This is the upright shaft on which a pallet truck's hand tiller swivels by ±90°, in two 6005 ball bearings (25 mm bore, 12 wide). Taking the upper bearing's top face as z = 0, the lower bearing ends at z = -72, a steel disc 10 mm thick with a 25.3 mm bore carries the tiller from z = 13 up, and an angle sensor's rotor, also bored 25, sits from z = -75 to -105. A hard pull of 300 N acts 306 mm above the upper bearing's middle, one 6 mm and two 3 mm cables have to pass from the tiller into the truck and twist with it, and 150 are built a year.

Leading the cables through the shaft lets them twist gently on the axis instead of wrapping round it, so the spindle is hollow. A 12 mm bore takes all three with room to move, and its ends are chamfered so they don't chafe.

The outside is 25 mm for bearings, rotor and disc alike. Between the upper bearing and the disc is a 31 mm collar, 13 long: the disc sits on it, and it passes the tiller's weight to the bearing. Under the lower bearing is a groove for a standard 25 mm circlip, so the shaft can't be pulled out and the clip still fits above the rotor.

The pull gives 300 N x 306 mm = 92 Nm at the upper bearing, which is 63 MPa in the hollow section.

That leaves S355 ample margin, and it welds readily to the disc. It is turned from bar, 130 mm long.

CAD program (build123d, mm):

```python
"""Tiller spindle."""

import math
from build123d import *

FRAME_TOP = 955
HOUSING_FLANGE_T = 12
HOUSING_L = 72
SPINDLE_D = 25
SPINDLE_BORE = 12
SPINDLE_END = 860
DISC_Z = 980
DISC_T = 10


def rounded(corners, close=True):
    """A wire through corners (u, v); a corner (u, v, r) is rounded."""
    points, stops = [Vector(*c[:2]) for c in corners], []
    for k, corner in enumerate(corners):
        p = points[k]
        if len(corner) < 3:
            stops.append((p, None, p))
            continue
        a, b = (points[k - 1] - p).normalized(), (points[(k + 1) % len(points)] - p).normalized()
        half, r = math.acos(a.dot(b)) / 2, corner[2]
        stops.append((p + a * (r / math.tan(half)), p + (a + b).normalized() * (r / math.sin(half) - r), p + b * (r / math.tan(half))))
    edges = []
    for k, (start, middle, end) in enumerate(stops):
        if middle is not None:
            edges.append(Edge.make_three_point_arc(start, middle, end))
        following = stops[(k + 1) % len(stops)][0]
        if (close or k + 1 < len(stops)) and (following - end).length > 1e-6:
            edges.append(Edge.make_line(end, following))
    return Wire(edges)


class Turned(BasePartObject):
    """A profile (r, z) revolved about z."""

    def __init__(self, *profile, mode=Mode.ADD):
        super().__init__(Solid.revolve(Plane.XZ * Face(rounded(profile)), 360, Axis.Z), mode=mode)


HOUSING_TOP = FRAME_TOP + HOUSING_FLANGE_T


def spindle_profile():
    r, bore, clip = SPINDLE_D / 2, SPINDLE_BORE / 2, -HOUSING_L - 0.1
    end, disc, top = SPINDLE_END - HOUSING_TOP, DISC_Z - HOUSING_TOP, DISC_Z + DISC_T - HOUSING_TOP
    return [(bore + 1, end), (r - 1, end), (r, end + 1), (r, clip - 1.3), (11.95, clip - 1.3), (11.95, clip), (r, clip), (r, 0), (15.5, 0), (15.5, disc), (r, disc),
            (r, top - 1), (r - 1, top), (bore + 1, top), (bore, top - 1), (bore, end + 1)]


profile = spindle_profile()

with BuildPart() as part:
    Turned(*profile)

result = part.part
```
